Design the upright wall that joins a glass lifter's central keel to the two plates carrying its front axle. One per machine, 150 a year.

Positions from the centreline and the ground:
- Keel: two cheeks, outer faces 63 mm off centre, from 65 to 304 mm high, butting on the wall's back.
- Keel deck: 8 mm plate on the cheeks, from 304 to 312 mm high, welded to the wall's back out to 178 mm off centre.
- Floor: 6 mm plate, top at 65 mm, running on under the wall and welded to the keel's cheeks and the axle plates.
- Axle plates: 160 to 172 mm off centre, from 65 mm up, butting on its front.
- Side rails run past the wall: inner faces 250 mm off centre, tops at 185 mm.
- Side frames above the rails: inner faces 292 mm off centre.
- Underside of the hood at 725 mm, with its upper edges chamfered at 45°.
- Power leads and hoses cross the wall between 480 and 665 mm high, up to 215 mm off centre.
- Up to 15 kN passes from one axle plate to the keel; the front axle is 570 mm ahead of the wall.

Load crosses this wall sideways, from axle plate to keel cheek, so a flat plate in shear is the right form. I use 6 mm S355, laser-cut and welded in. Over the keel's 239 mm of height, 15 kN / (239 × 6) is about 10 MPa. The 97 mm between axle plate and cheek also bends this strip in its own plane: 15 kN × 97 mm / (6 × 239² / 6) is about 25 MPa, far below the steel's 355 MPa.

The axle's lever adds 15 kN × 570 mm, or 8.6 kN m, on each axle plate. That would fold a 6 mm wall, so the keel deck and the floor take it, as thrust and pull of about 35 kN each, 246 mm apart. The deck must therefore reach out behind the axle plates, as it does.

The bottom is 500 mm wide to fit between the rails. Above 185 mm it steps out to 584 mm and meets the side frames, which it holds square. The top ends 0.5 mm under the hood, with its corners cut at 45°.

Leads and hoses get one window of 480 × 210 mm, from 470 to 680 mm high, with 40 mm corner radii. It lies wholly above the keel's joint, so the loaded strip stays whole. Two 60 mm holes sit at 290 mm height, 230 mm off centre, outboard of the axle plates and out of the load's way.

The model, in build123d:

```python
"""Cross wall, drawn lying flat: X across from the centreline, Y up from the ground, Z forward from its back."""

import math
from typing import NamedTuple
from build123d import *

HALF_W, SKIN, FRAME_T = 300, 2, 6
RAIL_W = 50
RAIL_H = 120
RAIL_Z = 65
RAIL_TOP = RAIL_Z + RAIL_H
FLOOR_TOP = RAIL_Z
WALL_T = 6
HOOD_Z = 727


class Lobe(NamedTuple):
    """A circle that an outline wraps round."""
    x: float
    y: float
    r: float


def polar(r, degrees):
    return r * math.cos(math.radians(degrees)), r * math.sin(math.radians(degrees))


def heading(a, b):
    return math.degrees(math.atan2(b[1] - a[1], b[0] - a[0]))


def shifted(a, b):
    return a[0] + b[0], a[1] + b[1]


def both_sides(*right):
    """An outline that is symmetric about x = 0, from its right half."""
    return [*right, *[Lobe(-c[0], *c[1:]) if isinstance(c, Lobe) else (-c[0], *c[1:]) for c in reversed(right) if c[0]]]


def outline(*points):
    """A face through sharp corners (x, y), rounded corners (x, y, r) and lobes."""
    if sum(a[0] * b[1] - b[0] * a[1] for a, b in zip(points, points[1:] + points[:1])) < 0:
        points = points[::-1]
    runs = []
    for a, b in zip(points, points[1:] + points[:1]):
        ra, rb = (c.r if isinstance(c, Lobe) else 0 for c in (a, b))
        angle = heading(a, b) + math.degrees(math.asin((ra - rb) / math.dist(a[:2], b[:2])))
        runs.append([Vector(*shifted(a, polar(ra, angle - 90))), Vector(*shifted(b, polar(rb, angle - 90))), Vector(*polar(1, angle))])
    for k, c in enumerate(points):
        if len(c) == 3 and not isinstance(c, Lobe):
            setback = c[2] * math.tan(math.radians(runs[k - 1][2].get_angle(runs[k][2])) / 2)
            runs[k - 1][1] -= runs[k - 1][2] * setback
            runs[k][0] += runs[k][2] * setback
    edges = []
    for k, (start, end, _) in enumerate(runs):
        if (start - runs[k - 1][1]).length > 1e-6:
            edges.append(Edge.make_tangent_arc(runs[k - 1][1], runs[k - 1][2], start))
        edges.append(Edge.make_line(start, end))
    return Face(Wire(edges))


def holes(d, *spots):
    with Locations(*spots):
        Circle(d / 2, mode=Mode.SUBTRACT)


def window(w, h, r, *spots):
    with Locations(*spots):
        RectangleRounded(w, h, r, mode=Mode.SUBTRACT)


half, top = HALF_W - SKIN - FRAME_T, HOOD_Z - SKIN - 0.5
with BuildPart() as part:
    with BuildSketch():
        add(outline(*both_sides((HALF_W - RAIL_W, FLOOR_TOP), (HALF_W - RAIL_W, RAIL_TOP), (half, RAIL_TOP), (half, top - 40), (half - 40, top))))
        window(480, 210, 40, (0, 575))
        holes(60, (-230, 290), (230, 290))
    extrude(amount=WALL_T)

result = part.part
```
